The litter hopper of a sweeping robot is held shut by a lever latch, set into a niche in the middle of its rear wall. This piece forms the back and floor of the niche. Positions are from the hopper's rear face and its top edge.
- The cut-out in the 1.5 mm hopper shell is 106 mm wide, 40 mm deep and 134 mm high, open at the top. Side cheeks of 1.5 mm stand inside it and leave 103 mm.
- An upright latch lug, 8 mm thick, joins the niche's back in the middle, over the top 39 mm.
- The latch pulls upward with about 350 N, 25 mm behind the niche's back.
- No litter may leak out, and rain must not stay in the niche.
- 300 a year.

Back and floor are one strip of S235, laser cut, bent once and welded to shell and cheeks. A single piece saves a seam in the corner that would have to be tight. It is 103 mm wide and fits between the cheeks.

The latch sets the thickness. 350 N × 25 mm = 8.8 N·m on the lug's root, or about 340 N at its upper and lower ends. Across the 103 mm between the cheeks that bends the back by 8.7 N·m. In a strip 40 mm high, 3 mm steel sees about 146 MPa. At the shell's 1.5 mm it would be four times as much, and the niche would fold.

The upright back stands 37 mm inside the rear face. From 91 mm below the top, the floor slopes out at 47° to the rear face, so rain and grit run off. The inner bend radius is 3 mm, the sheet's own thickness.

CAD program (OpenSCAD, mm):

```openscad
// Hopper recess, drawn in the side view: x points to the rear, y up, and z across from the middle.
// The hopper's rear face is at x = 318, its top edge at y = 353.

$fn = 96;

SEAL_Y = -200;
HOPPER_Y = [SEAL_Y, 318];
HOPPER_Z = [85, 353];
HOPPER_T = 1.5;
NOTCH_X = 53;
NOTCH_Y = 278;
NOTCH_Z = [219, 262];
NOTCH_T = 3;

// Points on an arc about centre c, from angle a to angle b.
function arc(c, r, a, b, steps = 24) =
    [for (i = [0 : steps]) let (t = a + (b - a) * i / steps) c + r * [cos(t), sin(t)]];

// The section of a bent sheet: its inner face runs from foot through bend, with
// the given radius, and straight up to top; the metal lies to the left of it.
module strip(foot, bend, top, radius, thickness) {
    turn = atan2(foot.x - bend.x, bend.y - foot.y);
    centre = bend + radius * [1, tan(turn / 2)];

    polygon(concat(
        [foot],
        arc(centre, radius, 180 + turn, 180),
        [top, top - [thickness, 0]],
        arc(centre, radius + thickness, 180, 180 + turn),
        [foot - thickness * [cos(turn), sin(turn)]]
    ));
}

linear_extrude(height = 2 * (NOTCH_X - HOPPER_T), center = true)
    strip(
        foot = [HOPPER_Y[1] + 0.8, NOTCH_Z[0] + 2.1],
        bend = [NOTCH_Y + NOTCH_T, NOTCH_Z[1]],
        top = [NOTCH_Y + NOTCH_T, HOPPER_Z[1]],
        radius = NOTCH_T,
        thickness = NOTCH_T
    );
```
